We need a small guide that stands on the soft wall of a beating silicone heart model and keeps three muscle cords in their lanes. Take the point where it meets the wall as datum, z out of the wall, x round the heart.

The cords are 3.2 mm thick, with a rough steel coil outside. They cross above the datum at z = 2.6, 6.7 and 10.8 mm, running at +50°, 0° and -50° to x. The 50° is a middle value: those two cords are helices, at about 40° near the heart's base and nearly 60° near its apex, and all guides are alike. They are threaded through lengthwise at assembly and then fixed. Each pulls with up to 9 N; the middle one turns 30° at every guide, so it presses the guide inward with 2 x 9 x sin 15° = 4.7 N.

In the tightest ring, guides come within 6.5 mm of each other, centre to centre, along x. It gets splashed with water. There are 84 in a heart and we build 5 hearts: 420 a year.

Three cords cross within 13 mm, each at its own angle, so the guide is a stack of three eyes, each turned to its cord's middle angle. Drilling them would take three set-ups on a part this small. Sintered PA12 forms all three at once and needs no supports inside them, and 420 a year fit in a few builds.

The eyes are 3.5 mm, which leaves 0.15 mm all round the cord for threading and glue. Sintered holes this small can come out 0.2 to 0.3 mm tight, which would use that up, so each eye is cleared by hand with a 3.5 mm drill before threading. Each sits in a block 5.2 mm wide, so 0.85 mm stands beside the eye, and 0.6 mm is left between one eye and the next in height. Those webs are thin, but the load is only a few newtons.

Along the cord each block is just 3 mm long, so that the cord can bend between guides. Near the base and the apex the helical cords run up to 10° off their eyes: the play lets them lean about 5°, and they bend the rest, far less than the middle cord's 30°. Turned by 50°, a block takes up 5.9 mm round the heart, inside the 6.5 mm spacing. The foot is flat for the wall, and the top, at 13.4 mm, is rounded.

CAD program (CadQuery, mm):

```python
"""Guide pin. Three eyes, each turned to its layer: z points out of the wall, x round the ventricle, y to the apex."""

import math
import cadquery as cq

PIN_W, PIN_T, EYE_D, EYES = 5.2, 3, 3.5, (2.6, 6.7, 10.8)  # inner, middle and outer layer on a 13.4 mm pin
HELIX = 50  # the eyes are turned alike on every pin; the helices run from 40 degrees at the base to nearly 60 at the apex
Z = cq.Vector(0, 0, 1)


def sin(degrees):
    return math.sin(math.radians(degrees))


def cos(degrees):
    return math.cos(math.radians(degrees))


def polar(r, degrees, z=0):
    return cq.Vector(r * cos(degrees), r * sin(degrees), z)


planes = [cq.Plane((0, 0, z), Z.cross(polar(1, lay)), polar(1, lay)) for z, lay in zip(EYES, (HELIX, 0, -HELIX))]

pin = cq.Workplane()
for plane in planes:
    outline = cq.Sketch().rect(PIN_W, PIN_W).vertices().fillet(PIN_W / 2 - 0.1 if plane is planes[-1] else 0.6)
    pin = pin.union(cq.Workplane(plane).workplane(offset=-PIN_T / 2).placeSketch(outline).extrude(PIN_T))
for plane in planes:
    pin = pin.cut(cq.Workplane(plane).workplane(offset=-PIN_W).circle(EYE_D / 2).extrude(2 * PIN_W))

result = pin
```
